Inside a console, compressed air, nitrogen and cooling water are distributed from one upright panel. This part holds the units, 2.2 kg in all.

Positions are (forward, up) in mm on the mounting face, from a point on the top of the floor beam below.

- The steel floor beam is 50 wide and runs fore and aft. The mounting face stands over its middle.
- M5 screws, 10 long, pass through feet 4 thick:
  - air filter (-122, 366), (-68, 394)
  - valve island (-23, 350), (153, 350)
  - two flow switches (-112, 170), (-68, 170) and (-2, 170), (42, 170)
  - hose tees (-30, 446), (105, 213)
- The units are fitted from the front only.
- A cable tray lies on the beam and crosses the panel's plane from -180 to -90, 50 high. Lines rise out of it.
- A second steel tray, 0.7 kg empty, is welded to the panel's back and carried by it alone, its wall 20 behind the mounting face. It runs from -180 to 220 forward, and from 285 to 335 up.
- 20 a year.

Ten light screw points, one foot on a beam and a passage for a tray suit a folded sheet. I use 2 mm DC01, laser cut and bent, 340 wide and 460 mm high.

All four edges are folded back 20 mm. The folds stiffen a sheet that is held only at its foot. The lower one gives a flat to weld to the beam, and the side ones reach the rear tray's wall. Screw tips stand 4 mm out behind the sheet, so they stay well clear of that tray.

The holes are tapped M5 in the sheet, because nobody can hold a nut behind it. Two and a half turns of thread are enough for units of about a kilogram.

The lower rear corner is cut away, 82 mm wide and 110 high. That clears the crossing tray by 2 mm at its side and leaves 60 mm above it for the lines. About 254 mm of the lower fold remains for the weld.

The model, in build123d:

```python
"""Service plate. x runs forward and y up from the middle of the sheet, 230 above the brief's point on the beam; the mounting face is z = 20."""

from build123d import *

COVER_T = 2
SERVICE_PLATE = (340, 460)
PLATE_LIP = 20
FILTER_AT = (-95, 150)
ISLAND_AT = (65, 120)
FLOW_SWITCHES = [(-90, -60), (20, -60)]
TEES = [(-30, 203), (105, -30)]
TEE_SCREW = (0, 13)
TRAY_W = 90
TRAY_H = 50
LOW = (Align.CENTER, Align.CENTER, Align.MIN)
CUT = Mode.SUBTRACT
UP = (0, 0, 1)


def block(x0, x1, y0, y1, z0, z1, mode=Mode.ADD, r=0):
    with BuildSketch(Plane.XY.offset(z0)) as outline:
        with Locations(((x0 + x1) / 2, (y0 + y1) / 2)):
            if r:
                RectangleRounded(abs(x1 - x0), abs(y1 - y0), r)
            else:
                Rectangle(abs(x1 - x0), abs(y1 - y0))
    extrude(outline.sketch, amount=z1 - z0, dir=UP, mode=mode)


def slab(width, depth, z0, z1, mode=Mode.ADD, r=0, at=(0, 0)):
    block(at[0] - width / 2, at[0] + width / 2, at[1] - depth / 2, at[1] + depth / 2, z0, z1, mode, r)


def disc(d, z0, z1, at=((0, 0),), mode=Mode.ADD):
    with Locations(*[(x, y, z0) for x, y in at]):
        Cylinder(d / 2, z1 - z0, align=LOW, mode=mode)


def drill(d, z0, z1, at=((0, 0),)):
    disc(d, z0, z1, at, CUT)


def folded(points, t, z0, z1, plane=Plane.XY, bend=1):
    """A sheet bent at the points with an inside radius of so many thicknesses; the metal lies to the left of the line."""
    line = [Vector(p) for p in points]
    ways = [(b - a).normalized() for a, b in zip(line, line[1:])]
    lefts = [Vector(-w.Y, w.X) for w in ways]
    other = [p + (a + b) * (t / (1 + a.dot(b))) for p, a, b in zip(line, lefts[:1] + lefts, lefts + lefts[-1:])]
    with BuildSketch(plane.offset(z0)) as section:
        Polygon(*line, *other[::-1], align=None)
        for p, q, a, b in zip(line[1:], other[1:], ways, ways[1:]):
            inner, outer = (q, p) if a.cross(b).Z > 0 else (p, q)
            fillet(section.vertices().sort_by_distance(inner)[0], bend * t)
            fillet(section.vertices().sort_by_distance(outer)[0], (bend + 1) * t)
    extrude(section.sketch, amount=z1 - z0, dir=plane.z_dir)


def pan(width, depth, height, t):
    """A sheet with its four edges folded down to z = 0 and its corners relieved."""
    x, y, relief = width / 2, depth / 2, 2 * t
    folded([(x, 0), (x, height), (-x, height), (-x, 0)], t, relief - y, y - relief, Plane.XZ)
    folded([(y, 0), (y, height), (-y, height), (-y, 0)], t, relief - x, x - relief, Plane.YZ)


STARTER_SCREWS, FLOW_SCREWS, FILTER_SCREWS, ISLAND_SCREWS, SWITCH_SCREWS = [[(x, y), (-x, -y)] for x, y in ((0, 92), (-9, 34.5), (27, 14), (88, 0), (22, 0))]


def around(spot, offsets):
    return [(spot[0] + x, spot[1] + y) for x, y in offsets]


SERVICE_SCREWS = around(FILTER_AT, FILTER_SCREWS) + around(ISLAND_AT, ISLAND_SCREWS) + [p for at in FLOW_SWITCHES for p in around(at, SWITCH_SCREWS)]
SERVICE_SCREWS += around(TEE_SCREW, TEES)

with BuildPart() as plate:
    pan(*SERVICE_PLATE, PLATE_LIP, COVER_T)
    drill(5, 0, PLATE_LIP, SERVICE_SCREWS)
    slab(2 * TRAY_W - 16, 4 * TRAY_H + 20, 0, PLATE_LIP, CUT, 5, (-SERVICE_PLATE[0] / 2, -SERVICE_PLATE[1] / 2))  # the crossing tray and its lines pass

result = plate.part
```
